- What it does: carries a robot's wrist 100 mm ahead of the lift's slider.
- Datum: the slider's front face x = 0, centre line y = 0, z up from the arm's underside.
- Slider: M4 threads at y = ±34, z = 34 and 74; 4 mm dowels standing out 6.5 mm at y = ±34, z = 59. A spine stands 3 mm proud from y = -9 to 19.
- Wrist, at x = 100: the same pattern. Its M4 screws and dowels come from the front and need 8 mm of hold.
- Below z = 19.5 the wrist's round body reaches back to x = 96.5.
- The wrist's sheet cover is open at the back, from z = 22.5 to 129 and out to y = ±41; this part closes it.
- Load: 140 N downward, 28 mm ahead of the wrist's face, reversing sideways as the arm swings.
- Position must return after removal.
- Indoor use, 300 pieces a year.

At the slider the load makes 140 x 0.128 = 18 N m. Pivoting on the lower edge, the upper M4 screws see about 100 N each, so strength is easy and stiffness against sideways swing sets the form.

I use a box, 52 mm across its webs with 5 mm walls, between two end plates. The root plate is 10.5 mm thick, the front one 8.5 mm, enough for the wrist's threads. The back slopes from z = 124 to 90; the front plate runs on up to z = 129, to close the wrist's cover. Two slots through the webs save weight.

The box is open below, so one sand core forms it. A356 casting suits 300 a year, and only the mating areas and the slots are milled. The underside climbs toward the front to clear the wrist's body.

A groove 3.5 mm deep in the rear face clears the slider's spine. There, one dowel enters a reamed hole and the other a slot, so the pair locates without binding. The front dowels are pressed in. The webs also have eight M4 threads. The casting is painted.

CAD program (CadQuery, mm):

```python
"""Wrist bracket."""

import math
import cadquery as cq

DRAFT, STOCK = 1.2, 2.5  # of the sand castings
PRESS, SLIP = 0.02, 0.03  # a dowel's hole is reamed this much smaller in one piece, and this much larger in the other
DOWEL_SLOT = 5.5  # the second dowel of a pair enters a slot of this length, which takes up the error of their pitch
CLEARANCE = {2.5: 2.9, 3: 3.4, 4: 4.5, 5: 5.5, 6: 6.6, 8: 9}
WALL = 5
OUTER_T = 8
OUTER_Y = 40
SPINE_Y = (-9, 19)
SPINE_T = 11
BRACKET_L = 100
ROOT_T, ROOT_H, END_T, END_Y, END_Z, WEB_Y, WEB_Z = 10.5, 128, 8.5, 42, (21.5, 129), 26, (124, 90)
SLOTS, SLOT_W = ((30, 34, 103), (70, 33, 77)), 11
WEB_HOLE_X, WEB_HOLE_Z = (43.5, 58.5), (42, 78)
JOINT_Y, JOINT_SCREW_Z, JOINT_DOWEL_Z = 34, (34, 74), 59


def outline(points):
    """A sketch through corners (u, v) or (u, v, radius)."""
    corners = [p[:2] for p in points]
    sketch = cq.Sketch().polygon([*corners, corners[0]])
    for u, v, *radius in points:
        if radius:
            sketch = sketch.vertices(cq.selectors.NearestToPointSelector((u, v, 0))).fillet(radius[0]).reset()
    return sketch


def frame(u0, u1, v0, v1, radius):
    return [(u0, v0, radius), (u1, v0, radius), (u1, v1, radius), (u0, v1, radius)]


def prism_y(points, start, end):
    """An outline (x, z) extruded along y."""
    return cq.Workplane("XZ", origin=(0, start, 0)).placeSketch(outline(points)).extrude(start - end)


def drafted(points, half):
    """An outline on the parting plane, extruded both ways with draft."""
    return cq.Workplane("XZ").placeSketch(outline(points)).extrude(half, taper=DRAFT).mirror("XZ", union=True)


def block(x0, x1, y0, y1, z0, z1):
    return cq.Workplane("XY", origin=(x0, y0, z0)).box(x1 - x0, y1 - y0, z1 - z0, centered=False)


def reamed(d, depth, at):
    """A reamed hole along x, with a chamfer at its mouth; a negative depth goes towards -x."""
    r, lead = d / 2, math.copysign(0.3, depth)
    section = [(0, 0), (0, r + 0.3), (lead, r), (depth, r), (depth, 0)]
    return cq.Workplane("XY", origin=at).polyline(section).close().revolve(360, (0, 0), (1, 0))


def edges_where(part, test):
    """Edges whose ends and middle all pass a test of (x, y, z)."""
    return part.edges().filter(lambda e: all(test(*e.positionAt(t).toTuple()) for t in (0, 0.5, 1)))


def near(a, b, within=0.01):
    return abs(a - b) < within


ROOT_SEAT = frame(ROOT_T, ROOT_T + 6, JOINT_SCREW_Z[0] - 7, JOINT_SCREW_Z[1] + 7, 2.5)
ROOT_SEAT_Y, ROOT_DOWEL_DEPTH = JOINT_Y - 4.2, 7.5
JOINT_HOLES = [(side * JOINT_Y, z) for side in (-1, 1) for z in JOINT_SCREW_Z]
WEB_HOLES = [(x, z) for x in WEB_HOLE_X for z in WEB_HOLE_Z]


def web_line(drop):
    """The S-curve of the bracket's back."""
    return [(ROOT_T + 19, WEB_Z[0] - drop, 48 - drop), (BRACKET_L - END_T - 19, WEB_Z[1] - drop, 48 + drop)]


def bracket_skin():
    """The outside as cast, parted at y = 0."""
    back, front, root, end = -STOCK - 0.5, BRACKET_L + STOCK + 0.5, ROOT_T + 2.4, BRACKET_L - END_T - 0.9
    skin = drafted([(back, -0.4), (12, -0.4, 20), (50, 16, 150), (front, END_Z[0] + 0.3), (front, END_Z[1] + 0.9), (end, END_Z[1] + 0.9), (end, END_Z[0] + 5, 5), (50, 22, 150), (root, 9, 7), (root, ROOT_H), (back, ROOT_H)], END_Y + 1)
    sides = [(back - 1, OUTER_Y - 0.7), (back - 1, 0.7 - OUTER_Y), (front + 1, -END_Y - 0.2), (front + 1, END_Y + 0.2)]
    skin = skin.intersect(cq.Workplane("XY", origin=(0, 0, -5)).polyline(sides).close().extrude(145))
    skin = edges_where(skin, lambda x, y, z: abs(y) > WEB_Y and z > ROOT_H - 2 and x < root + 1).fillet(14)
    skin = skin.union(drafted([(2, 5), (50, 19), (end + 4, END_Z[0] + 3), (end + 4, WEB_Z[1]), *web_line(0)[::-1], (2, WEB_Z[0])], WEB_Y))
    skin = edges_where(skin, lambda x, y, z: near(abs(y), WEB_Y) and z > WEB_Z[1] - 2 and z > WEB_Z[0] - 36).fillet(4)
    return edges_where(skin, lambda x, y, z: near(abs(y), WEB_Y) and z < END_Z[0] + 15).fillet(3)


def bracket_room():
    """What the core leaves hollow."""
    room = prism_y([(ROOT_T + 0.5, -12), (BRACKET_L - END_T - 0.5, -12), (BRACKET_L - END_T - 0.5, WEB_Z[1] - WALL), *web_line(WALL)[::-1], (ROOT_T + 0.5, WEB_Z[0] - WALL)], -WEB_Y + WALL, WEB_Y - WALL)

    def rounded(edge):
        x, y, z = edge.Center().toTuple()
        return z > 0 and (near(abs(y), WEB_Y - WALL) or not ROOT_T + 1 < x < BRACKET_L - END_T - 1)

    return room.edges().filter(rounded).fillet(3)


bracket = (
    bracket_skin()
    .cut(bracket_room())
    .cut(block(-10, 0, -50, 50, -10, 140))
    .cut(block(-1, SPINE_T - OUTER_T + 0.5, SPINE_Y[0] - 0.5, SPINE_Y[1] + 0.5, -10, 140))
    .cut(block(BRACKET_L, BRACKET_L + 10, -50, 50, -10, 140))
)
for x, z0, z1 in SLOTS:
    bracket = bracket.cut(cq.Workplane("XZ").center(x, (z0 + z1) / 2).slot2D(z1 - z0, SLOT_W, 90).extrude(WEB_Y + 1, both=True))
bracket = bracket.cut(prism_y(ROOT_SEAT, ROOT_SEAT_Y, END_Y)).cut(prism_y(ROOT_SEAT, -END_Y, -ROOT_SEAT_Y))

# the slot for the second 4 mm dowel of a pair
dowel_slot = frame(-JOINT_Y - DOWEL_SLOT / 2, -JOINT_Y + DOWEL_SLOT / 2, JOINT_DOWEL_Z - (4 + SLIP) / 2, JOINT_DOWEL_Z + (4 + SLIP) / 2, 2)
bracket = bracket.cut(cq.Workplane("YZ").placeSketch(outline(dowel_slot)).extrude(ROOT_DOWEL_DEPTH))

# holes of the root
bracket = (
    bracket.cut(cq.Workplane("YZ").pushPoints(JOINT_HOLES).circle(CLEARANCE[4] / 2).extrude(ROOT_T))
    .cut(reamed(4 + SLIP, ROOT_T, (0, JOINT_Y, JOINT_DOWEL_Z)))
    .cut(cq.Workplane("YZ").center(-JOINT_Y, JOINT_DOWEL_Z).circle(CLEARANCE[3] / 2).extrude(ROOT_T))
)

# holes of the end, M4 and dowels
bracket = bracket.cut(cq.Workplane("YZ", origin=(BRACKET_L, 0, 0)).pushPoints(JOINT_HOLES).circle(4 / 2).extrude(-END_T - 1))
for side in (-1, 1):
    bracket = bracket.cut(reamed(4 - PRESS, -END_T - 1, (BRACKET_L, side * JOINT_Y, JOINT_DOWEL_Z)))

# M4 holes of the web
for side in (-1, 1):
    bracket = bracket.cut(cq.Workplane("XZ", origin=(0, side * WEB_Y, 0)).pushPoints(WEB_HOLES).circle(4 / 2).extrude(side * (WALL + 1)))

result = bracket
```
